A drone's 12.5 kg battery drops into an open-backed metal bay. This part is what it stands on. It also ties the bay to a crossbar of the landing gear.

Datum: x from the bay's middle, y rearward from the inside of its front wall, z up from the battery's underside.

- Bay: 178 mm wide inside; side walls end at y = 168.5. M5 holes in both walls at y = 19, 131 and 157, z = −16.
- Battery: 174 mm wide, from y = 10 to 168. Its underside has a recess 4 mm deep over the heads of the socket's screws.
- Socket: comes up from below at y = 35; body 50 × 22 mm, M4 screws at x = ±36.
- Crossbar: 25 mm, along x at y = 51.8, z = −95. It wears two grommets at x = ±88, with grooves 30 mm across and 2 mm wide.
- The part goes in from behind, after the crossbar.
- Load: 465 N downward at full thrust with an empty tank.
- 100 a year, outdoors.

The battery needs a level floor, two side fixings and a path down to the crossbar. One sheet can do all three: 2 mm 5052-H32, laser-cut and bent twice into a channel. The alloy takes the 2 mm inside radius, and 2 mm suits the grommets' grooves.

The top is 177.4 mm wide and 164.5 long, and starts 4 mm behind the front wall to clear the bay's bent corners. The flanges reach 26 mm down for the M5 bolts. On each side a 33 mm wide stay runs on to 118 mm below the floor.

The channel is 0.6 mm narrower than the bay is inside. With ±0.3 mm on the bends of each, one exactly as wide as the bay could come out 0.6 mm too wide to slide in; at 177.4 mm even the widest just enters the narrowest bay. The M5 bolts then draw the bay's walls in by 0.3 mm a side, and the grommets shift along the crossbar by as much.

Each stay has a 30 mm notch, open to the front, so the part slides onto the grommets from behind. If the stays took the whole load, 465 / (2 × 33 × 2) = 3.5 MPa, and their 11 mm offset from the bar would add about 7.

The socket's opening has 0.5 mm of play a side. A 120 × 84 mm window saves mass and leaves 28.7 mm of floor along each flange, where the battery bears.

The part in build123d (millimetres):

```python
"""Battery floor. The inside of the bay's front wall is at y = 253 here, and the battery's underside at z = 372."""

from math import hypot, radians, tan
from build123d import *

CLEAR = {2.5: 2.9, 3: 3.4, 4: 4.5, 5: 5.5, 6: 6.6, 8: 8.5}
SHEET = 2
BEND_R = 2
ARM_Z = 630
BEAM_W = 30
CROSS_Y = 236
BLOCK_H = 70
BEAM_FACE = CROSS_Y + BEAM_W / 2
LEG_TOP = (166, 243)
LEG_SPLAY = 10.4
LEG_RAKE = 11
BAR_Z = 277
BAY_HALF = 91
BAY_BACK = 423.5
BAY_LOW = 346
BAY_FLOOR = 372
FLOOR_PLAY = 0.3  # a side, so that the channel slides into the bay whatever their bends' tolerance
BAY_SIDE_END = BAY_BACK - SHEET
BAY_BOLTS = (272, 384, 410)
BAY_BOLT_Z = 356
STAY_FRONT, STAY_BACK, STAY_LOW, STAY_NOTCH = 299, 332, 254, 30  # the floor's flanges run down to the rear crossbar
BATTERY_PLUG_Y = 288
BATTERY_PLUG = (50, 22)
BATTERY_PLUG_SCREW = 36
X = Vector(1, 0, 0)
Z = Vector(0, 0, 1)


def at(point, way=Z):
    return Plane(origin=point, z_dir=way).location


def outline(points, mode=Mode.ADD):
    """A polygon in the open sketch, whichever way round its corners are listed."""
    turn = sum(a[0] * b[1] - b[0] * a[1] for a, b in zip(points, [*points[1:], points[0]]))
    return Polygon(*(points if turn > 0 else points[::-1]), align=None, mode=mode)


def corners(sketch, points):
    return [min(sketch.vertices(), key=lambda v: hypot(v.X - x, v.Y - y)) for x, y in points]


def leg_point(z):
    """The axis of the rear right leg at a height."""
    drop = ARM_Z - BLOCK_H / 2 - z
    return Vector(LEG_TOP[0] + drop * tan(radians(LEG_SPLAY)), LEG_TOP[1] + drop * tan(radians(LEG_RAKE)), z)


BAR_END = leg_point(BAR_Z)

half, front = BAY_HALF - SHEET - FLOOR_PLAY, BEAM_FACE + 6
with BuildPart() as floor:
    with BuildSketch(Plane.XZ.offset(-front)):
        for wall, mode in ((0, Mode.ADD), (SHEET, Mode.SUBTRACT)):
            with Locations((0, BAY_FLOOR - wall)):
                RectangleRounded(2 * (half - wall), 200, BEND_R + SHEET - wall, align=(Align.CENTER, Align.MAX), mode=mode)
    extrude(amount=front - BAY_SIDE_END)
    with BuildSketch(Plane.YZ) as side:
        outline([(front, BAY_FLOOR), (front, BAY_LOW), (STAY_FRONT, BAY_LOW), (STAY_FRONT, STAY_LOW), (STAY_BACK, STAY_LOW), (STAY_BACK, BAY_LOW), (BAY_SIDE_END, BAY_LOW), (BAY_SIDE_END, BAY_FLOOR)])
        fillet(corners(side, [(STAY_FRONT, BAY_LOW), (STAY_BACK, STAY_LOW), (STAY_BACK, BAY_LOW)]), 6)
        with Locations((BAR_END.Y - 10, BAR_Z)):
            SlotCenterToCenter(20, STAY_NOTCH, mode=Mode.SUBTRACT)
    extrude(amount=BAY_HALF, both=True, mode=Mode.INTERSECT)
    with BuildSketch():
        with Locations((0, BATTERY_PLUG_Y)):
            RectangleRounded(BATTERY_PLUG[0] + 1, BATTERY_PLUG[1] + 1, 4)
            with GridLocations(2 * BATTERY_PLUG_SCREW, 1, 2, 1):
                Circle(CLEAR[4] / 2)
        with Locations((0, BATTERY_PLUG_Y + 72)):
            RectangleRounded(120, 84, 12)
    extrude(amount=BAY_FLOOR, mode=Mode.SUBTRACT)
    with Locations(*[at((0, y, BAY_BOLT_Z), X) for y in BAY_BOLTS]):
        Hole(CLEAR[5] / 2)

result = floor.part
```
